Job: close the top of a mower's cutting motor and hold its upper bearing in line with the lower one. Datum: the motor case's rim, on the spindle's axis.

The case is bored 70.05 mm and measures 77.3 mm outside at the rim. Four M4 threads lie on an 87 mm circle, 90° apart. The bearing's outer ring, 28 × 8, has its lower face 9 mm below the rim and must be free to slide along the axis. A wave washer, 1.4 mm high when fitted, pushes down on it with 40 N and needs a seat. The windings end 9 mm below the rim, between radii 23 and 33.

A 5 mm lead leaves at radius 24.3, at 225° from a screw, in a grommet for a 9 mm hole in a 3 mm wall.

If a blade is lost, a turning load of about 42 N acts on this bearing. The motor is hosed and sprayed with wet grass: IP66. 10,000 a year.

The bearing must run true to a bore in another part, so seat and spigot have to be concentric. I die-cast the cover in A380 and turn the bearing seat, spigot and O-ring groove in one chucking.

The spigot is 69.94 mm across and enters the 70.05 bore by 7 mm, ending 2 mm above the windings. Its groove is 2.65 mm wide and leaves 1.57 mm for a 2 mm O-ring, a squeeze of about a fifth.

The bearing seat is 28.016 mm, a sliding fit, so the washer can push the ring along. The seat ends 0.4 mm above the rim: 8 mm of bearing plus 1.4 of washer, from 9 mm down. The roof over it is still over 2 mm thick.

The flange is 3 mm thick, which also suits the grommet. Four ears carry it out to the screws. Screw and lead holes are cast, with draft, so nothing needs drilling.

The part in build123d (millimetres):

```python
"""Cutter cover. The motor case's rim lies at z = 136, and the spindle's axis is the z axis."""

import math
from build123d import *

def polar(r, count, first=0):
    return [(r * math.cos(a), r * math.sin(a)) for a in (math.radians(first + 360 * k / count) for k in range(count))]


WALL = 3  # load-bearing shells
DRAFT = math.tan(math.radians(1))
RIB_DRAFT = math.tan(math.radians(0.6))
SMALL_GROMMET_D = 9
MOTOR_SCREWS = polar(43.5, 4)
CASE_Z = 136
SPINDLE_BEARINGS = (100, 127)
CUTTER_CABLE = polar(24.3, 1, 225)[0]
WAVE = (23, 27.6, 0.3, 1.4)  # inside, outside, sheet and working height of the washer that preloads the bearings
COVER_SEAT = [(14.4, SPINDLE_BEARINGS[1]), (14.008, SPINDLE_BEARINGS[1] + 0.4), (14.008, SPINDLE_BEARINGS[1] + 8 + WAVE[3])]
COVER_SPIGOT = [(34.3, CASE_Z - 7), (34.97, CASE_Z - 6.3), (34.97, CASE_Z - 5), (33.45, CASE_Z - 5), (33.45, CASE_Z - 2.35), (34.97, CASE_Z - 2.35), (34.97, CASE_Z)]


def strip(p, q, width, r=0):
    """An oblong along the line from p to q, which reaches r past both."""
    way = (Vector(q) - Vector(p)).normalized()
    side, a, b = Vector(way.Y, -way.X) * (width / 2), Vector(p) - way * r, Vector(q) + way * r
    return [(c.X, c.Y, r * 0.96) for c in (a + side, b + side, b - side, a - side)]


def corners(outline, z, grow):
    """Start, middle, end, centre and turn of each corner of an outline that has grown outward; z is one height, or one for each corner."""
    out, points, heights = [], [Vector(x, y) for x, y, _ in outline], z if isinstance(z, list) else [z] * len(outline)
    for k, p in enumerate(points):
        a, b = (p - points[k - 1]).normalized(), (points[(k + 1) % len(points)] - p).normalized()
        na, nb, turn = Vector(a.Y, -a.X), Vector(b.Y, -b.X), math.atan2(a.cross(b).Z, a.dot(b))
        p, side = p + (na + nb) * (grow / (1 + na.dot(nb))) + Vector(0, 0, heights[k]), math.copysign(1, turn)
        r = max(outline[k][2] + side * grow, 0.4) if outline[k][2] else 0
        start, end = p - a * (r * math.tan(abs(turn) / 2)), p + b * (r * math.tan(abs(turn) / 2))
        centre = start - na * (side * r)
        out.append((start, centre + (p - centre).normalized() * r if r else None, end, centre, turn))
    return out


def flat(outline, z=0, grow=0):
    ring, edges = corners(outline, z, grow), []
    for (start, middle, end, *_), after in zip(ring, ring[1:] + ring[:1]):
        edges += [Edge.make_three_point_arc(start, middle, end)] if middle is not None else []
        edges.append(Edge.make_line(end, after[0]))
    return Face(Wire(edges))


def panel(a, b, c, d):
    """The face between the lines a-b and d-c."""
    if abs((b - a).cross(d - a).normalized().dot(c - a)) < 1e-7:
        return Face(Wire.make_polygon([a, b, c, d]))
    return Face.make_surface_from_curves(Edge.make_line(a, b), Edge.make_line(d, c))


def tiers(*levels):
    """A ruled loft through levels (outline, z, grow)."""
    rings, faces = [corners(*level) for level in levels], [flat(*levels[0]), flat(*levels[-1])]
    for low, high in zip(rings, rings[1:]):
        for k, (a, b) in enumerate(zip(low, high)):
            faces.append(panel(low[k - 1][2], a[0], b[0], high[k - 1][2]))
            if a[1] is not None and math.hypot(a[3].X - b[3].X, a[3].Y - b[3].Y) < 1e-7:
                faces.append(Face.revolve(Edge.make_line(a[0], b[0]), abs(math.degrees(a[4])), Axis(a[3], (0, 0, a[4]))))
            elif a[1] is not None:
                faces.append(Face.make_surface_from_curves(Edge.make_three_point_arc(*a[:3]), Edge.make_three_point_arc(*b[:3])))
    return Solid(Shell(faces))


def block(outline, root, tip, grow=0, draft=DRAFT):
    """An outline extruded from root to tip, narrowing by the draft."""
    return tiers((outline, root, grow), (outline, tip, grow - abs(tip - root) * draft))


def rod(p, q, d, d_end=None):
    at, length = Plane(p, z_dir=Vector(q) - Vector(p)), (Vector(q) - Vector(p)).length
    return Solid.make_cone(d / 2, d_end / 2, length, at) if d_end else Solid.make_cylinder(d / 2, length, at)


def pegs(points, root, tip, d, draft=RIB_DRAFT):
    """Bosses or holes along z, d across at the tip."""
    return [rod((x, y, root), (x, y, tip), d + 2 * abs(tip - root) * draft, d if draft else None) for x, y in points]


def spun(profile):
    """A profile of (r, z) revolved about z."""
    return Solid.revolve(Face(Wire.make_polygon([(r, 0, z) for r, z in profile])), 360, Axis.Z)


def turned(solids, count, first=0):
    return [solid.rotate(Axis.Z, first + 360 * k / count) for k in range(count) for solid in solids]


bore = COVER_SEAT
spigot = COVER_SPIGOT

seat, floor, top = SPINDLE_BEARINGS[1], COVER_SEAT[-1][1], CASE_Z + WALL
with BuildPart() as cover:
    add(spun([(0, top), (0, floor + 0.3), (10.9, floor + 0.3), (11, floor), *bore[::-1], (17.2, seat), (17.6, CASE_Z), (30.6, CASE_Z), (31, CASE_Z - 7), *spigot, (38.7, CASE_Z), (38.55, top)]))
    add(turned([block(strip(MOTOR_SCREWS[0], (39, 0), 9, 4.4), CASE_Z, top, draft=3 * DRAFT)], 4))
    add([*pegs(MOTOR_SCREWS, top + 1, CASE_Z - 1, 4.4, 2 * DRAFT), *pegs([CUTTER_CABLE], top + 1, CASE_Z - 1, SMALL_GROMMET_D - 0.1, 2 * DRAFT)], mode=Mode.SUBTRACT)

result = cover.part
```
